- Two of these hold the battery pack of a robotic lawn mower against the roof of its bay, so it can't rattle.
- The pack weighs 0.54 kg. Its underside measures 98 × 66.5 mm and is flat, except that its two shorter edges are rounded to 8 mm.
- The bay's screwed cover lies below, with its two seats 6 mm under the pack, centred 38 mm either side of the pack's middle.
- The pack must stay against the roof in shocks of 5 g: 26 N from the pair.
- The cover is thin plastic, held by four screws near its corners. It should not be bowed by the force, so each part should press on a small area near the screws.
- The bay is dry. The cover is opened only to change the battery.
- 40,000 a year.

The pair has to give more than 26 N and still forgive small errors in the 6 mm gap. A stiff block would swing from loose to crushing within a few tenths, so I use soft foam, 8 mm thick. The gap squeezes it by 2 mm, a quarter of its height.

I count on about 20 N from each pad at that squeeze, 40 N for the pair. The pack's rounded edge squeezes the outer 7 mm of each pad less, so its 20 × 30 mm work like about 500 mm². That asks for 0.04 N/mm², which is the stiffness to order the foam by. Half a millimetre more gap still leaves about 30 N.

The small rectangle lets each pad sit close to the screws instead of pushing on the middle of the cover. It is cut from sheet on a steel-rule die, with corners rounded to 2 mm.

The model, in FreeCAD:

```python
"""Battery pad."""

import FreeCAD as App
import Part
from FreeCAD import Vector

PAD_SIZE = (20, 30, 2)
PAD_T = 8

width, length, radius = PAD_SIZE
cushion = Part.makeBox(width, length, PAD_T, Vector(-width / 2, -length / 2, 0))
corners = [e for e in cushion.Edges if abs(e.CenterOfMass.z - PAD_T / 2) < 1e-6 and e.BoundBox.ZLength > PAD_T / 2]

result = cushion.makeFillet(radius, corners)
Part.show(result)
```
